- Carries up to 0.7 W from a camera's circuit board into its metal housing. Datum: the lens axis.
- The board's front copper and the housing's flat shoulder face each other, 2.0 mm apart once screwed together.
- The shoulder spans radius 7.9 to 11.6; the board ends at 11.4.
- A lens holder stands in the middle, radius 7.5, with ears out to both sides along x, 4 mm wide in all. The free copper is on the -y side.
- It must not bend the board, and it must make up for small errors in the gap.
- The temperature drop across it should stay under 10 K.
- It is laid in by hand, in a closed housing at up to 90 C.
- 50,000 a year.

A hard spacer would either miss the gap or bend the board, so I use soft silicone sheet with a ceramic filling. At 2.5 mm it is squeezed by 0.5 mm, or 20%, and so touches both faces even when the gap varies a little.

The shape is an arc between radius 8 and 11.2 mm, over 110 degrees and with round ends. As cut, it lies 0.5 mm off the lens holder and 0.2 mm inside the board's edge, which leaves it some room to spread, and its ends stop about 2 mm short of the ears.

That gives about 67 mm² of contact. With a filler grade of 3 W/m K, the drop is 0.7 x 0.002 / (3 x 67e-6) = 7 K.

It is cut from the sheet with a steel-rule die. At 3.2 mm wide, the arc is still easy to pick up and lay down in one piece.

CAD program (CadQuery, mm):

```python
"""Thermal pad. Squeezed to the ears' height between the board's ground copper and the shell's shoulder."""

import math

import cadquery as cq

THERMAL_IN, THERMAL_OUT, THERMAL_ANGLE, THERMAL_T = 8, 11.2, 110, 2.5

half_angle = math.radians(THERMAL_ANGLE / 2)
sin_half, cos_half = math.sin(half_angle), math.cos(half_angle)

pad = (
    cq.Workplane("XY")
    .moveTo(-THERMAL_IN * sin_half, -THERMAL_IN * cos_half)
    .threePointArc((0, -THERMAL_IN), (THERMAL_IN * sin_half, -THERMAL_IN * cos_half))
    .tangentArcPoint((THERMAL_OUT * sin_half, -THERMAL_OUT * cos_half), relative=False)
    .threePointArc((0, -THERMAL_OUT), (-THERMAL_OUT * sin_half, -THERMAL_OUT * cos_half))
    .tangentArcPoint((-THERMAL_IN * sin_half, -THERMAL_IN * cos_half), relative=False)
    .close()
    .extrude(THERMAL_T)
)

result = pad
```
